A tracked firefighting robot has a watertight hull between its tracks. This part forms the hull's floor, bow and stern. Datum: the track drive axis (y = 0, forward positive) and the ground (z = 0).

- Two flat side walls close it, their inner faces 398 mm apart.
- A flat frame for the lid joins it at the top, upper face at z 238, from y 20 to the bow.
- Inside: a battery 320 wide, 230 long and 145 high, centred at y 620, and two drive reducers of 62 mm radius about y 0, z 155.
- Through the stern: cables of a key switch and a charging socket at x ±74, z 158, and an M20 vent at x 135, z 178. Two stop-button cables leave further up, at x ±165, y -44.
- Envelope: y -95 to 850, z 60 to 250.
- A towing eye on the stern pulls with 2.4 kN.
- It drives over kerbs and hot debris, in dirty water, to IP67.
- 150 a year; no press tools.

The hull must be tight, tough underneath and free of tooling. One strip of 5 mm stainless steel 304, laser-cut and folded, gives floor, bow and stern without a cross seam. It weighs about 20 kg and needs no paint against water.

The floor's underside is at z 70. The battery stands on it and ends at z 220, under the frame. The bow rises 70 mm over 58 mm, so debris slides under. The stern's lower corner is rolled to 55 mm inside radius, which leaves no edge to catch when backing off a kerb. The stern's inner face at y -77 clears the reducers by 15 mm.

The holes are cut in the flat: 20 mm for the two leads, 20.5 for the vent, and 12 for each stop cable. The plate round the towing eye is still to be pull-tested.

CAD program (CadQuery, mm):

```python
"""Hull shell."""

import cadquery as cq
from math import atan2, cos, degrees, radians, sin, tan

HULL_X = 199
SHELL_T = 5
HULL_TOP = 240
BELLY = 70
STERN = -82
BOW = 838
HULL_LINE = [(20, HULL_TOP), (-20, HULL_TOP, 8), (STERN, 211, 16), (STERN, BELLY, 55), (780, BELLY, 8), (BOW, 140, 8), (BOW, HULL_TOP)]
STERN_SLOPE = degrees(atan2(HULL_LINE[1][1] - HULL_LINE[2][1], HULL_LINE[1][0] - HULL_LINE[2][0]))
CHARGE_AT, VENT_AT = (74, 158), (135, 178)  # on the stern, away from fire and debris
STOP_X = 165
STOP_Y = -44
KEY_AT = (-74, 158)
STOP_FOOT = HULL_TOP + (STOP_Y - HULL_LINE[1][0]) * tan(radians(STERN_SLOPE))
Z = cq.Vector(0, 0, 1)

STERN_FACE = cq.Workplane("XZ", origin=(0, STERN, 0))
SLOPE_FACE = cq.Workplane(
    cq.Plane(
        origin=(0, STOP_Y, STOP_FOOT),
        xDir=(1, 0, 0),
        normal=(0, -sin(radians(STERN_SLOPE)), cos(radians(STERN_SLOPE))),
    )
)


def outline(corners):
    """Sketch through corners (u, v) or (u, v, radius)."""
    points = [c[:2] for c in corners]
    sketch = cq.Sketch().polygon(points + points[:1])
    for c in corners:
        if len(c) > 2 and c[2]:
            corner = cq.selectors.NearestToPointSelector((c[0], c[1], 0))
            sketch = sketch.reset().vertices(corner).fillet(c[2])
    return sketch.reset()


def bent_section(line, t):
    """Section of a sheet that lies to the left of line; a corner's third number is its inside radius."""
    ways = [(cq.Vector(*b[:2]) - cq.Vector(*a[:2])).normalized() for a, b in zip(line, line[1:])]
    near, far = [], []
    for k, c in enumerate(line):
        before, after = ways[max(k - 1, 0)], ways[min(k, len(ways) - 1)]
        n1, n2 = Z.cross(before), Z.cross(after)
        across = cq.Vector(*c[:2]) + (n1 + n2) * (t / (1 + n1.dot(n2)))
        left = before.cross(after).z > 0
        near.append((c[0], c[1], c[2] + t * left) if len(c) > 2 else c)
        far.append((across.x, across.y, c[2] + t * (not left)) if len(c) > 2 else (across.x, across.y))
    return outline(near + far[::-1])


result = (
    cq.Workplane("YZ")
    .placeSketch(bent_section(HULL_LINE, SHELL_T))
    .extrude(HULL_X, both=True)
    .copyWorkplane(SLOPE_FACE)
    .pushPoints([(-STOP_X, 0), (STOP_X, 0)])
    .circle(12 / 2)
    .cutBlind(-SHELL_T)
    .copyWorkplane(STERN_FACE)
    .pushPoints([KEY_AT, CHARGE_AT])
    .circle(20 / 2)
    .cutBlind(-SHELL_T)
    .copyWorkplane(STERN_FACE)
    .pushPoints([VENT_AT])
    .circle(20.5 / 2)
    .cutBlind(-SHELL_T)
)
```
